If control of a robot's swivel fails, this pin must stop the arm, which then holds 670 J, and may be spoilt in doing so. It hangs from the turning side in a vertical 20 mm H7 bore, 40 mm deep. Measured down from the bore's mouth, the fixed lug that it strikes has a rounded top edge from 22 to 30 mm and a flat flank below that; the nearest surface under the pin is at 42 mm. An M8 set screw enters the bore from the side, 24 mm above the mouth. The lug shears at about 140 kN and must survive. Robots are built at 400 a year, with one pin each, and a dealer must be able to change it on site.

The pin is a fuse: it has to absorb energy by bending, well before the lug is in danger. That calls for a tough steel, not a hard one. 42CrMo4 bar is bought hardened and tempered, so the pin needs no heat treatment after turning.

At a mean flow stress near 800 MPa, a 20 mm pin has a plastic moment of 20³ / 6 × 800 = 1.07 kN m. Absorbing 670 J takes 0.63 rad, or 36° of bend. With the load at the top of the flat flank, 30 mm below the mouth, the pin gives at 1.07 / 0.030 = 36 kN, a quarter of what shears the lug.

It is 79 mm long: 40 mm sits in the bore and 39 mm hangs out, which reaches 9 mm down the flat flank and leaves 3 mm underneath. The diameter is 19.94 mm, a sliding fit for changing by hand. Both ends have 1 mm chamfers.

The part in FreeCAD (millimetres):

```python
"""Stop pin. Takes up the 670 J of the stretched arm at full speed by bending about 36 degrees, and is then renewed; it gives at 36 kN, a quarter of what shears the base's lug. Here z is the height above the floor the robot stands on; the bore's mouth is at z = 268."""

import FreeCAD as App
import Part
from FreeCAD import Vector

PLAY = 0.06  # taken off the pin's diameter, so that it slides into its bore
STOP_PIN_D = 20
STOP_PIN_Z = (229, 308)
STOP_PIN_R = (STOP_PIN_D - PLAY) / 2
STOP_PIN_PROFILE = [(0, STOP_PIN_Z[0]), (STOP_PIN_R - 1, STOP_PIN_Z[0]), (STOP_PIN_R, STOP_PIN_Z[0] + 1), (STOP_PIN_R, STOP_PIN_Z[1] - 1), (STOP_PIN_R - 1, STOP_PIN_Z[1]), (0, STOP_PIN_Z[1])]


def spin(profile):
    """Revolves a profile of (radius, height) about the z axis."""
    points = [Vector(r, 0, z) for r, z in profile]
    face = Part.Face(Part.makePolygon(points + points[:1]))
    return face.revolve(Vector(0, 0, 0), Vector(0, 0, 1), 360)


pin = spin(STOP_PIN_PROFILE)

result = pin
Part.show(result)
```
